Twelve pusher drones a year need a streamlined cover behind the propeller, turning at up to 7,000 rpm in rain. It sits on a flat 46 mm washer and must clear six M5 cap screw heads, 8.5 mm across and 5 mm high, on a 29 mm circle. The only fixing is an M5 thread on the shaft's axis, which starts 0.5 mm below the washer's face and is 12 mm deep.

At 7,000 rpm the cover must run true, so I turn it from 6061-T6 bar, which needs no tooling for twelve pieces a year. The back is turned and bored first, then the outside.

It is 46 mm across, flush with the washer, and 72 mm long. An arc starts tangent to the cylinder 12 mm from the back and ends at a 13 mm flat tip. The recess is 39 mm wide and 12 mm deep. The screw heads reach 37.5 mm across, so they clear it.

One central M5 × 40 screw holds it. Its head bears on a seat 30 mm from the back, which leaves 9.5 mm in the shaft's thread. The hole is only 5.1 mm, so the screw also centres the cover. The fillet under an M5 head can reach 5.7 mm across, 0.6 mm more than the hole, and a sharp edge at the seat would keep the head from lying flat. So that edge has a chamfer to 6 mm across, cut through the bore from the tip. A 9 mm bore from the tip admits head and key. The surface is polished.

The model, in OpenSCAD:

```openscad
// Spinner. Covers the hub bolts; its back lies on z = 0.

$fn = 96;

SPINNER_D = 46;
SPINNER_L = 72;
SPINNER_BORE = 39;
SPINNER_HOLE = 5.1;
SPINNER_CHAMFER_D = 6;  // at the seat, clears the fillet under the screw's head
SPINNER_TIP_R = 6.5;
SPINNER_KEY_D = 9;
SPINNER_BORE_L = 12;
SPINNER_SEAT = 30;  // its screw's head bears at SEAT

// The nose's arc leaves the cylindrical skirt tangentially and ends at the tip.
nose_l = SPINNER_L - SPINNER_BORE_L;
nose_w = SPINNER_D / 2 - SPINNER_TIP_R;
nose_r = (nose_l^2 + nose_w^2) / (2 * nose_w);
nose_angle = asin(nose_l / nose_r);
nose_steps = 48;

module spinner() {
    rotate_extrude()
        polygon(concat(
            [
                [SPINNER_TIP_R, SPINNER_L],
                [SPINNER_KEY_D / 2, SPINNER_L],
                [SPINNER_KEY_D / 2, SPINNER_SEAT],
                [SPINNER_CHAMFER_D / 2, SPINNER_SEAT],
                [SPINNER_HOLE / 2, SPINNER_SEAT - (SPINNER_CHAMFER_D - SPINNER_HOLE) / 2],
                [SPINNER_HOLE / 2, SPINNER_BORE_L],
                [SPINNER_BORE / 2, SPINNER_BORE_L],
                [SPINNER_BORE / 2, 0],
                [SPINNER_D / 2, 0]
            ],
            [
                for (i = [0 : nose_steps - 1])
                    let (a = nose_angle * i / nose_steps)
                        [SPINNER_D / 2 - nose_r * (1 - cos(a)), SPINNER_BORE_L + nose_r * sin(a)]
            ]
        ));
}

spinner();
```
